One hand lever opens three sprung pump arms. This part links them beneath the pump deck.

- Datum: x from the return spring's anchor, y from the wall, z down from the deck.
- Supports: collars at z 2.4 on 5 mm posts; x 72, 147, 222 at y 6; x 410 at y 12.
- Arm pins, 3 mm: x 124, 199, 274, y 6. Move each 7 mm toward +x and hold it. Each also opens 9 mm by hand, and swings 2.6 mm toward +y on the way.
- Lever follower: 13 mm bearing at x 375, y 26, z 36. It rises 21 mm, with 39 N at most, to open the arms, and sinks 5 mm to prime, with them shut.
- Arm springs: 10.5 N each, plus 0.6 N/mm. Return spring: y 12, z 9, 45 mm long, 4 N plus 0.24 N/mm.
- Motors, 37 mm across: x 98, 173, 248, y 33.
- Stain splashes; 400 a year.

The lever lifts while the pins move sideways, so the bar carries its own cam. Laser-cut and bent 2 mm stainless 304 makes strip, cam plate and spring tab in one piece, and stands stain.

The cam is open on one side, and the return spring holds it to the follower. Its vee centres the lever. It shifts the bar 9.5 mm at 18 mm of rise, then lets it back toward 9 mm, so the lever stays put past that crest. Halfway, the springs pull 3 x 12.9 + 5.4 = 44 N. A slope of 4 in 6.9 makes that 26 N of lift before friction.

Each pin slot's pushing end starts 2 mm from its pin. Priming shifts the bar 5.1 x 2.4/6.5 = 1.9 mm, so the arms stay shut. The slots' far ends leave room to open one arm by hand.

The strip is 12.8 mm wide, which clears the motors by 0.7 mm.

The part in OpenSCAD (millimetres):

```openscad
// Release bar. Opens the three arms when the lever's follower is up; the vee of its cam centres the lever.
// Here z points up: the return spring's anchor is at x -205, the wall at y 103 and the deck's underside at z 156.

$fn = 96;
eps = 0.01;

DECK_HOLE_X = 205;
DECK_HOLE_Y = 115;
PUMP_X = [for (k = [0 : 2]) -107 + 75 * k];
PUMP_Y = 136;
ARM_OPEN = 8;
ARM_PIVOT = [12, 36];
ARM_PIN = [26, -27];
POST_AT = [-26, -27];
HOOK_Z = 147;
HOOK_D = 1.8;
BAR_SPRING_L = 45;
LEVER_X = 170;
LEVER_TAIL = [109, 120];
FOLLOWER_D = 13;
BAR_T = 2;
BAR_Z = 153.6;
BAR_Y = [104, 116.8];
BAR_WIDE = 122;
BAR_SLACK = 2;
BAR_TRAVEL = 10.5;
CAM_Y = 130;
CAM = [[2.4, -6.5], [0, 0], [BAR_SLACK, 2.3], [6, 9.2], [9.7, 17], [9, 22]];  // [shift of the bar, rise of the follower]; the 13 mm bearing rounds off the crest to [9.5, 18], and it locks past that
POSTS = [for (x = PUMP_X) [x + POST_AT.x, PUMP_Y + POST_AT.y], [DECK_HOLE_X, DECK_HOLE_Y]];

function swung(point, about, angle) =
    let (d = point - about)
    about + [d.x * cos(angle) - d.y * sin(angle), d.x * sin(angle) + d.y * cos(angle)];

arm_pin_open = swung(ARM_PIN, ARM_PIVOT, ARM_OPEN);
tab = -DECK_HOLE_X + HOOK_D / 2 + BAR_SPRING_L;
t = BAR_T;
y0 = BAR_Y[0];
y1 = BAR_Y[1];
top = BAR_Z + t;

// A rectangle between bounds.
module span(u0, u1, v0, v1, radius = 0) {
    if (radius == 0)
        translate([u0, v0]) square([u1 - u0, v1 - v0]);
    else
        hull()
            for (u = [u0 + radius, u1 - radius], v = [v0 + radius, v1 - radius])
                translate([u, v]) circle(radius);
}

// A rectangle left of and below the origin, with its corner there rounded.
module corner(w, h, r) {
    translate([-w, -h]) square([w - r, h]);
    translate([-w, -h]) square([w, h - r]);
    translate([-r, -r]) circle(r);
}

// The section of a bent strip, its outer corner at the origin; the inner radius is t.
module fold(reach, drop) {
    difference() {
        corner(reach, drop, 2 * t);
        translate([-t, -t]) corner(reach, drop, t);
    }
}

module plate() {
    translate([0, 0, BAR_Z])
        linear_extrude(t)
            difference() {
                union() {
                    span(tab + 2 * t, DECK_HOLE_X + 1, y0, y1);
                    span(tab + 2 * t, tab + 20, y0, BAR_WIDE);
                    span(PUMP_X[2] + 30, DECK_HOLE_X + 1, y0, BAR_WIDE);
                }
                for (p = POSTS)
                    span(p.x - BAR_TRAVEL - 2.5, p.x + (p.x < DECK_HOLE_X ? 2.5 : 10),
                         p.y - 2.9, p.y + 2.9, 2.9);
                for (x = PUMP_X)
                    span(x + ARM_PIN.x - 1.5 - BAR_SLACK, x + arm_pin_open.x + 3,
                         PUMP_Y + ARM_PIN.y - 2.4, PUMP_Y + arm_pin_open.y + 2.4, 0.8);
            }
}

module spring_tab() {
    difference() {
        translate([tab, BAR_WIDE, top])
            rotate([90, 0, 0])
                linear_extrude(BAR_WIDE - y0)
                    mirror([1, 0]) fold(4 * t, top - (HOOK_Z - 5));
        translate([tab - eps, DECK_HOLE_Y, HOOK_Z - 1])
            rotate([0, 90, 0]) cylinder(d = 2.5, h = t + 2 * eps);
    }
}

module cam_cut() {
    path = [for (c = CAM) [LEVER_X - c[0], LEVER_TAIL[1] + c[1]]];
    last = path[len(path) - 1];
    translate([0, CAM_Y + eps, 0])
        rotate([90, 0, 0])
            linear_extrude(t + 2 * eps) {
                for (i = [0 : len(path) - 2])
                    hull() {
                        translate(path[i]) circle(d = FOLLOWER_D);
                        translate(path[i + 1]) circle(d = FOLLOWER_D);
                    }
                polygon(concat(
                    [[LEVER_X - 20, 0], [path[0].x, 0]],
                    path,
                    [last + [0, FOLLOWER_D / 2], [LEVER_X - 20, last.y + FOLLOWER_D / 2]]
                ));
            }
}

module cam() {
    difference() {
        translate([LEVER_X - 14, CAM_Y, top])
            rotate([90, 0, 90])
                linear_extrude(36)
                    fold(CAM_Y - y1, top - (LEVER_TAIL[1] + CAM[0][1] - 2.2));
        cam_cut();
    }
}

union() {
    plate();
    spring_tab();
    cam();
}
```
